We need the end plate that closes a motor's housing and carries the rear bearing, the brake and the encoder. z = 0 is the housing's end, positive rearward; x and y start at the shaft axis.

- Housing: 123 mm bore, 6.5 mm deep; M6 screws at x ±57, y ±38.
- Bearing: 42 mm outside, z −13 to −1. It must slide as the housing grows, pushed forward by a split spring washer 42.8 mm across, 2 mm high in place and 4 mm free.
- Brake: rear face at z −6, centring bore 52 mm and 8 mm deep, four M4 threads on 84 mm, on the axes.
- Encoder: 35 mm body, seat at z 12, two M3 screws on 40 mm along x.
- Cover: 100 mm bore from z 7, four M4 screws on 114 mm, at 45°.
- Cable clip: M4 at x −28.5, y −13, z 14.
- Outer earth screw: M4 at x −22, y 67.5.
- Shaft: a 14 mm neck passes through to the encoder.
- Motor's mounting bolts: four M8 on 145 mm, at 45°, in the front flange; a key reaches them from behind, past this plate's corners.

Loads: 390 N radial, 8 N m from the brake. About 91 °C, IP54. Yearly need: 12,000.

Five neighbours have to line up on one axis, so I make one A380 die casting and turn all their seats on it.

One boss does two jobs. Inside, it guides the bearing with 0.02 mm of play; outside, at 51.94 mm, it centres the brake. Heat widens the play, so a groove in the seat takes an O-ring that resists creep of the outer ring. The spring washer snaps into a relief behind the seat. The relief is 4.3 mm wide, more than the washer's free height, so only the bearing holds the washer down and it can follow.

At the back a recess 35.04 mm across and 2 mm deep centres the encoder. The cover sits on a 99.94 mm spigot. Both outer spigots have O-ring grooves.

The plate is 7 mm thick at its rim and cored to 3.5 mm inside, with eight ribs from boss to spigot. The screws of brake, cover, encoder and clip each have a boss. The earth screw has a sloping lug at the top edge.

CAD program (CadQuery, mm):

```python
"""Rear shield."""

import math
import cadquery as cq

FRAME = 130
HALF = FRAME / 2
FLANGE_T = 12
TIE_X, TIE_Y = 57, 38  # the M6 screws into the housing
CLEAR = {3: 3.4, 4: 4.5, 6: 6.6}  # ISO 273, medium
TAP_DRILL = {3: 2.5, 4: 3.3, 6: 5}
PITCH = {3: 0.5, 4: 0.7, 6: 1}
STOCK = 0.6  # on machined faces
WALL = 3.5
DRAFT_OUT, DRAFT_IN = 1.5, 3
ROOT_R = 0.8  # at the foot of ribs and bosses
HOUSING_L = 144
REAR_AT = FLANGE_T + HOUSING_L
NOTCH, NOTCH_R = 44.5, 6  # open corners, for a key to the motor's mounting bolts
SPIGOT_D, SPIGOT_L, SPIGOT_PLAY = 123, 6, 0.06
ORING_CORD, GROOVE_W, GROOVE_DEPTH, GROOVE_FROM = 1.5, 2, 1.2, 2
REAR_BEARING, REAR_BEARING_AT = (20, 42, 12), 143  # 6004, small enough for the brake to pass over it
REAR_SEAT_PLAY = 0.02
CREEP_RING_D, CREEP_RING_Z = 41.5, 6  # an O-ring in the rear seat keeps the outer ring from creeping round when hot
WAVE_OD = 42.8
WAVE_H = 2
WAVE_RELIEF_W = 4.3  # wider than the free washer is high, so that only the bearing holds it down
NECK_D = 14
BRAKE_PCD = 84
BRAKE_PILOT = 52
REAR_T = 7
REAR_LEDGE, LUG_R, LUG_Y = 46, 6.5, 41.3
EARTH_LUG = [(-7, HALF - 3), (-12, HALF + 10, 3), (-22, HALF + 10, 3), (-31, HALF - 3)]
EARTH_LUG_HOLE = (-22, HALF + 2.5)  # outer earthing point, M4, masked from the paint; here a key passes the plug on top of the cover
COVER_SEAT_D, COVER_SEAT_L = 100, 7
COVER_PCD = 114
COVER_THREAD = 8.5
ENCODER_SUNK, ENCODER_PLAY, EAR_POCKET_D = 2, 0.04, 9  # a turned recess centres the encoder
ENCODER_D = 35
ENCODER_PCD = 40
ENCODER_THREAD = 7
ENCODER_HUB_D = 13
CABLE_D, CABLE_LOOP, CLIP_Y = 5.4, 37, -13  # the encoder's cable runs this far from the axis
CLIP_REACH = 8.5
CLIP_THREAD = 6.5


def slope(angle, length):
    return length * math.tan(math.radians(angle))


def polar(radius, angle):
    return radius * math.cos(math.radians(angle)), radius * math.sin(math.radians(angle))


def circle_of(pcd, count, start=0):
    return [polar(pcd / 2, start + 360 * k / count) for k in range(count)]


def corners_of(x, y):
    return [(x, y), (-x, y), (-x, -y), (x, -y)]


def four_ways(quarter):
    """A whole outline from its first quadrant, which runs anticlockwise."""
    half = quarter + [(-x, y, *r) for x, y, *r in reversed(quarter)]
    return half + [(-x, -y, *r) for x, y, *r in half]


def rounding(before, corner, after):
    """Start, middle and end of the arc that rounds a corner (x, y, radius)."""
    here = cq.Vector(*corner[:2])
    back, on = (cq.Vector(*before[:2]) - here).normalized(), (cq.Vector(*after[:2]) - here).normalized()
    half, radius = math.acos(back.dot(on)) / 2, corner[2]
    leg = radius / math.tan(half)
    return here + back * leg, here + (back + on).normalized() * (radius / math.sin(half) - radius), here + on * leg


def outline(corners, plane="XY", offset=0):
    """A closed wire through corners (x, y) or (x, y, radius)."""
    bends = [rounding(a, b, c) if len(b) == 3 else [cq.Vector(*b)] for a, b, c in zip(corners[-1:] + corners[:-1], corners, corners[1:] + corners[:1])]
    start = bends[0][-1]
    wire = cq.Workplane(plane).workplane(offset=offset).moveTo(start.x, start.y)
    for bend in bends[1:] + bends[:1]:
        wire = wire.lineTo(bend[0].x, bend[0].y)
        if len(bend) == 3:
            wire = wire.threePointArc(bend[1], bend[2])
    return wire.close()


def turned(corners):
    """A half section (radius, z), revolved about the z axis."""
    return outline(corners, "XZ").revolve(360, (0, 0, 0), (0, 1, 0))


def swarf(profile, toward):
    """All that lies between a turned profile and the level `toward`."""
    return turned(profile + [(profile[-1][0], toward), (profile[0][0], toward)])


def ring(inner, outer, low, high):
    return turned([(inner, low), (outer, low), (outer, high), (inner, high)])


def placed(tool, points, z=0):
    """Copies of a solid at the points, on the level z."""
    return cq.Workplane("XY").pushPoints([(x, y, z) for x, y in points]).eachpoint(lambda loc: tool.val().moved(loc))


def drill_depth(size, thread, run_out=3):
    return thread + run_out * PITCH[size]


def tapped(size, thread, run_out=3):
    """A blind tapped hole from z = 0 down, with the drill's point."""
    core, depth = TAP_DRILL[size] / 2, drill_depth(size, thread, run_out)
    return turned([(0, 0), (size / 2, 0), (size / 2, -thread), (core, -thread), (core, -depth), (0, -depth - slope(31, core))])


def drilled(d, points):
    """Holes right through the shield."""
    return cq.Workplane("XY").pushPoints(points).circle(d / 2).extrude(REAR_TOP, both=True)


TIE_HOLES = corners_of(TIE_X, TIE_Y)
BRAKE_HOLES = circle_of(BRAKE_PCD, 4)
COVER_HOLES = circle_of(COVER_PCD, 4, 45)
ENCODER_HOLES = circle_of(ENCODER_PCD, 2)
CLIP_HOLE = (CLIP_REACH - CABLE_LOOP, CLIP_Y)
SPIGOT_R = (SPIGOT_D - SPIGOT_PLAY) / 2
SPIGOT_IN = SPIGOT_D / 2 - 3.2
BEYOND = 95  # a radius outside the corners


def flank(half, top, foot, draft, rooted):
    """One side of a rib or boss. A rooted one runs out into the floor at `foot` with a radius."""
    spread, sunk = half + slope(draft, abs(foot - top)), foot + math.copysign(1, foot - top)
    return [(half, top), (spread, foot, ROOT_R), (spread + 1.5 * ROOT_R, foot), (spread + 1.5 * ROOT_R, sunk)] if rooted else [(half, top), (spread, foot)]


def rib(start, end, width, top, foot, draft, rooted=False):
    """A radial rib along x, `width` wide at the level `top`."""
    side = flank(width / 2, top, foot, draft, rooted)
    return outline(side + [(-y, *rest) for y, *rest in reversed(side)], "YZ", start).extrude(end - start)


def boss(d, top, foot, draft, rooted=False):
    side = flank(d / 2, top, foot, draft, rooted)
    return turned([(0, top), *side, (0, side[-1][1])])


def bead(y, radius, ledge):
    """Corners of the round lug at the end of a notch's ledge, from the side inward."""
    rise = y + radius - ledge
    reach = HALF - radius - slope(15, radius)
    return [(HALF, y + radius, radius - 0.1), (reach, y + radius, radius - 0.3), (reach - rise / slope(28, 1), ledge, 2)]


REAR_SEAT_R = (REAR_BEARING[1] + REAR_SEAT_PLAY) / 2
REAR_BOSS_END = REAR_BEARING_AT - REAR_AT
REAR_FLOOR = REAR_BOSS_END + REAR_BEARING[2] + WAVE_H
REAR_TOP = REAR_T + COVER_SEAT_L
ENCODER_FLOOR, ENCODER_SEAT_R = REAR_TOP - ENCODER_SUNK, (ENCODER_D + ENCODER_PLAY) / 2
COVER_SPIGOT_R = (COVER_SEAT_D - SPIGOT_PLAY) / 2
BRAKE_PILOT_R = (BRAKE_PILOT - SPIGOT_PLAY) / 2
REAR_SPIGOT_PROFILE = [(REAR_SEAT_R - 2, REAR_BOSS_END), (BRAKE_PILOT_R - 0.6, REAR_BOSS_END), (BRAKE_PILOT_R, REAR_BOSS_END + 0.6), (BRAKE_PILOT_R, -SPIGOT_L),
                       (SPIGOT_R - 0.5, -SPIGOT_L), (SPIGOT_R, 0.8 - SPIGOT_L), (SPIGOT_R, 0), (BEYOND, 0)]
REAR_SEAT_PROFILE = [(REAR_SEAT_R + 0.4, REAR_BOSS_END), (REAR_SEAT_R, REAR_BOSS_END + 0.7), (REAR_SEAT_R, REAR_FLOOR), (NECK_D / 2, REAR_FLOOR)]
REAR_BACK_PROFILE = [(ENCODER_HUB_D / 2 + 4, REAR_TOP), (COVER_SPIGOT_R - 0.5, REAR_TOP), (COVER_SPIGOT_R, REAR_TOP - 0.8), (COVER_SPIGOT_R, REAR_T), (BEYOND, REAR_T)]
ENCODER_SEAT_PROFILE = [(ENCODER_SEAT_R + 0.4, REAR_TOP), (ENCODER_SEAT_R, REAR_TOP - 0.4), (ENCODER_SEAT_R, ENCODER_FLOOR), (ENCODER_HUB_D / 2 + 4, ENCODER_FLOOR)]
REAR_SEAT_GROOVES = [(CREEP_RING_D / 2 + ORING_CORD, REAR_BOSS_END + CREEP_RING_Z - GROOVE_W / 2, GROOVE_W),  # floor's radius, from, width
                     (WAVE_OD / 2, REAR_FLOOR - WAVE_RELIEF_W, WAVE_RELIEF_W)]


def rear_shield_casting():
    back, top, low, boss_end = REAR_T + STOCK, REAR_TOP + STOCK, -SPIGOT_L - STOCK, REAR_BOSS_END - STOCK
    web, hole, collar = REAR_T - WALL, NECK_D / 2 + 2, ENCODER_D / 2 + 2.5
    plate = outline(four_ways(bead(LUG_Y, LUG_R, REAR_LEDGE) + [(NOTCH, REAR_LEDGE, NOTCH_R - 1), (NOTCH, HALF, 2.5)]), offset=-STOCK).extrude(back + STOCK, taper=DRAFT_OUT)
    earth_lug = outline(EARTH_LUG, offset=-STOCK).extrude(back + STOCK, taper=DRAFT_OUT)
    shell = turned([
        (hole, REAR_FLOOR - 0.6), (REAR_SEAT_R - 1.2, REAR_FLOOR - 0.6, 1), (REAR_SEAT_R - 0.5, boss_end), (BRAKE_PILOT_R + 0.5, boss_end),
        (BRAKE_PILOT_R + 1.1, web, 1.5), (SPIGOT_IN - 0.6, web, 1.5), (SPIGOT_IN, low), (SPIGOT_R + 0.6, low), (SPIGOT_R + 0.9, -STOCK), (SPIGOT_R + 0.9, back),
        (COVER_SPIGOT_R + 0.9, back), (COVER_SPIGOT_R + 0.6, top), (COVER_SPIGOT_R - 3, top), (COVER_SPIGOT_R - 3.5, REAR_T, 0.8),
        (collar + 0.4, REAR_T, 1), (collar, top), (collar - 3, top), (collar - 3.2, ENCODER_FLOOR + STOCK), (collar - 5, ENCODER_FLOOR + STOCK), (collar - 5.4, REAR_FLOOR + WALL, 1),
        (hole + 0.4, REAR_FLOOR + WALL)])
    web_rib = rib(BRAKE_PILOT_R - 1, SPIGOT_IN + 1, 3, 2 - SPIGOT_L, web, 2, rooted=True)
    return (
        plate.union(earth_lug)
        .cut(cq.Workplane("XY").circle(SPIGOT_R - 1).extrude(top, both=True))
        .union(shell)
        .union(cq.Workplane("XY").polarArray(0, 0, 360, 8).eachpoint(lambda loc: web_rib.val().moved(loc)))
        .union(placed(boss(9.5, low, web, 2, rooted=True), BRAKE_HOLES))
        .cut(placed(boss(3, web, low, DRAFT_IN), BRAKE_HOLES))  # cored lead of the screw hole
        .union(placed(boss(8, low, web, 2, rooted=True), COVER_HOLES))
        .cut(placed(boss(2.5, 0, back, DRAFT_IN), COVER_HOLES))  # cored lead of the tapped hole
        .union(placed(boss(7, ENCODER_FLOOR + STOCK, REAR_T, 2, rooted=True), ENCODER_HOLES))
        .union(placed(boss(8, top, REAR_T, 2, rooted=True), [CLIP_HOLE]))
        .union(placed(rib(-CLIP_REACH - CABLE_D / 2, 0, 3, top, REAR_T, 2, rooted=True), [CLIP_HOLE]))  # the cable's saddle
    )


shield = rear_shield_casting()
for profile in (REAR_SPIGOT_PROFILE, REAR_SEAT_PROFILE):
    shield = shield.cut(swarf(profile, REAR_BOSS_END - 5))
for profile in (REAR_BACK_PROFILE, ENCODER_SEAT_PROFILE):
    shield = shield.cut(swarf(profile, REAR_TOP + 5))
for floor, start, width in REAR_SEAT_GROOVES:
    shield = shield.cut(ring(REAR_SEAT_R - 1, floor, start, start + width))
shield = (
    shield.cut(ring(SPIGOT_R - GROOVE_DEPTH, HALF, -GROOVE_FROM - GROOVE_W, -GROOVE_FROM))
    .cut(ring(COVER_SPIGOT_R - GROOVE_DEPTH, HALF, REAR_T + GROOVE_FROM, REAR_T + GROOVE_FROM + GROOVE_W))
    .cut(drilled(CLEAR[6], TIE_HOLES))
    .cut(drilled(CLEAR[4], BRAKE_HOLES))
    .cut(drilled(4, [EARTH_LUG_HOLE]))
    .cut(placed(tapped(4, COVER_THREAD), COVER_HOLES, REAR_T))
    .cut(cq.Workplane("XY").workplane(offset=ENCODER_FLOOR).pushPoints(ENCODER_HOLES).circle(EAR_POCKET_D / 2).extrude(2 * ENCODER_SUNK))
    .cut(placed(tapped(3, ENCODER_THREAD), ENCODER_HOLES, ENCODER_FLOOR))
    .cut(placed(tapped(4, CLIP_THREAD), [CLIP_HOLE], REAR_TOP))
)

result = shield
```
